The nose of a household robot rests on one small swivelling wheel, and this part holds that wheel. It has to help the nose up door sills 20 mm high. The wheel is 19 mm in diameter and 14 mm wide, and turns on a 2 mm knurled pin 18 mm long. Heights are from the floor: the chassis offers an upright bore, 6.9 mm wide at its mouth at 22.5 and 6.5 mm at its top at 39.7, with a flat 10.6 mm boss round the mouth. A 9 mm washer and a 2.9 mm tapping screw are available above it. The belly leaves a round opening of 41 mm about the swivel axis, its front edge 21 mm up. At a sill the wheel may be pushed back with 45 N. Hair, grit and water are normal; 300,000 are needed a year.

An open fork would catch on a sill, so the fork is a leaning cone. Its foot is 24 mm across round the wheel, 7 mm above the floor, and it widens to 38.6 mm at a height of 21 mm. The wheel trails the swivel by 7 mm, so the leading side becomes a ramp of 44 degrees that lifts the nose.

I mould it in unfilled nylon, which is tough and slides well in the chassis bore. The stem is 6.5 mm at its root and tapers with the bore. It ends at 40 mm, 0.3 mm above the bore, so the washer clamps the stem and leaves the fork free to turn. With 45 N at the wheel's axis, 13 mm below the stem's root, the hollow root sees about 22 MPa.

The wheel runs in a closed well 14.8 mm wide, which keeps hair out of the cone. The pin passes freely through the cone and is tight only in the well's walls.

The part in CadQuery (millimetres):

```python
"""Caster fork."""

import math
import cadquery as cq

DRAFT = 0.6
SCREW = 2.9
GRIP, LAND = 0.08, 2.7                        # press fits in plastic: interference, and the length that has no draft
SEAM = 22
PROW = SEAM - 1                               # the slopes of the belly and the caster start here, above a sill of 20
GEAR_PIN = 2.0
CASTER_TRAIL = 7
CASTER_D = 19


def lean(height, draft=DRAFT):
    return abs(height) * math.tan(math.radians(draft))


def turned(*profile):
    """A solid of revolution about the stem's axis, from its corners (radius, height)."""
    return cq.Workplane("XZ").polyline(profile).close().revolve(360, (0, 0), (0, 1))


FORK_FOOT, FORK_TOP, STEM_TOP = 7, 22.5, 40
FORK_FOOT_D, FORK_D = 24, 38.6


def fork_cone(inset):
    levels = [(FORK_FOOT_D, CASTER_TRAIL, FORK_FOOT), (FORK_D, 0, PROW), (FORK_D, 0, FORK_TOP)]
    wires = [
        cq.Workplane(cq.Plane((x, 0, z), (0.8, 0.6, 0), (0, 0, 1))).circle(d / 2 - inset).val()
        for d, x, z in levels
    ]
    return cq.Workplane(obj=cq.Solid.makeLoft(wires, True))


def well(z0, z1, grow=0.0):
    """The wheel's well from z0 up to z1, narrowing by the draft."""
    outline = cq.Sketch().rect(20.4 + 2 * grow, 14.8 + 2 * grow).vertices().fillet(3 + grow)
    return (
        cq.Workplane("XY", origin=(CASTER_TRAIL, 0, z0))
        .placeSketch(outline)
        .extrude(z1 - z0, taper=DRAFT)
    )


# hollow cone, with the walls of the well inside
cavity = fork_cone(2.3).intersect(
    cq.Workplane("XY", origin=(0, 0, FORK_FOOT + 1.8)).circle(FORK_D / 2).extrude(FORK_TOP - FORK_FOOT - 1.8)
)
fork = fork_cone(0).cut(cavity).union(well(FORK_FOOT, FORK_TOP, 1.8).intersect(fork_cone(1)))

# stem, parallel over its land and drafted from there
stem_r = 6.5 / 2
fork = fork.union(
    turned(
        (0, FORK_TOP),
        (stem_r, FORK_TOP),
        (stem_r, FORK_TOP + LAND),
        (stem_r - lean(STEM_TOP - FORK_TOP - LAND), STEM_TOP),
        (0, STEM_TOP),
    )
)

fork = fork.cut(well(6.9, FORK_TOP - 2.2))

# screw hole from above, and the bore from below
screw_r, bore_r = 0.8 * SCREW / 2, 3 / 2
fork = fork.cut(
    turned((0, STEM_TOP), (screw_r, STEM_TOP), (screw_r - lean(10.5), STEM_TOP - 10.5), (0, STEM_TOP - 10.5))
)
fork = fork.cut(
    turned((0, 7), (bore_r, 7), (bore_r - lean(STEM_TOP - 12 - 7), STEM_TOP - 12), (0, STEM_TOP - 12))
)

# The pin passes freely through the cone, and is tight in the walls of the wheel's well.
pin_axis = cq.Workplane("XZ", origin=(CASTER_TRAIL, 0, CASTER_D / 2))
pin = pin_axis.circle((GEAR_PIN - GRIP / 2) / 2).extrude(10, both=True)
room = pin_axis.workplane(offset=9.6).circle(3 / 2).extrude(50.4)
fork = fork.cut(pin.union(room).union(room.mirror("XZ")))

result = fork
```
